- Clamps an aluminium piston against the shoulder of its rod, and lets air out of the hollow rod's end.
- Measure from the piston's outer face.
- Rod: M8 × 0.75. Its full thread runs from 2.4 mm inside the face to 2.4 mm outside; a plain nose ends 4.5 mm outside. Air bore 2.5 mm.
- Piston: a 10.4 mm recess, 5.7 mm deep, holds an 8 × 1.5 O-ring that needs 2.1 mm of length at the bottom. The recess's mouth is chamfered to 11.2 mm.
- A cap moves over the nut. Its hollow is 17 mm high and 7.5 mm deep.
- 8 bar behind the piston pulls on the nut with 593 N. The piston must not shift.
- 5 to 90 °C; 900 pieces a year.

The nut has to clamp the piston, close the O-ring's seat and pass air, all inside a 7.5 mm deep hollow. I turn and tap it from 13 mm hexagon bar in free-cutting steel, so the flats need no milling. The corners measure 15 mm and clear the 17 mm hollow.

The head is 6.5 mm high, which leaves 1 mm at the end. A 10.1 mm neck reaches 3.6 mm into the recess and leaves the O-ring its 2.1 mm.

The first 1.3 mm of the neck's bore is relieved to 8.3 mm, because the rod's thread runs out there. About 4.7 mm of thread engages. Tightened with 2 N m, it clamps with roughly 2 / (0.2 × 0.008) = 1,250 N, twice the air load. The head's 48 mm² then presses the aluminium with 26 MPa. A 3 mm hole through the floor passes the air.

CAD program (CadQuery, mm):

```python
"""Piston nut. A cap nut, drilled for air. Its head clamps the piston on the rod; its neck shuts the O-ring's seat."""

from math import cos, radians
import cadquery as cq

LEAD = 0.3
AIR_D = 3
ROD_END_D = 8
ROD_PITCH = 0.75
NUT_FLATS, NUT_T, NUT_CAP, NUT_NECK, NUT_RELIEF = 13, 6.5, 1.5, (10.1, 3.6), (8.3, 1.3)

NUT_DEPTH = NUT_NECK[1] + NUT_T - NUT_CAP
NUT_THREAD = NUT_DEPTH - 1.6 * ROD_PITCH

neck, length = NUT_NECK
nut = (
    cq.Workplane("XY")
    .polygon(6, NUT_FLATS / cos(radians(30)))
    .extrude(NUT_T)
    .faces("<Z")
    .workplane()
    .circle(neck / 2)
    .extrude(length)
    .faces("<Z")
    .chamfer(LEAD)
)

# A stepped hole: (diameter, depth) from the mouth of the neck
for d, depth in (
    NUT_RELIEF,
    (ROD_END_D, NUT_THREAD),
    (ROD_END_D - ROD_PITCH, NUT_DEPTH),
    (AIR_D, NUT_DEPTH + NUT_CAP),
):
    nut = nut.faces("<Z").workplane().hole(d, depth)

result = nut
```
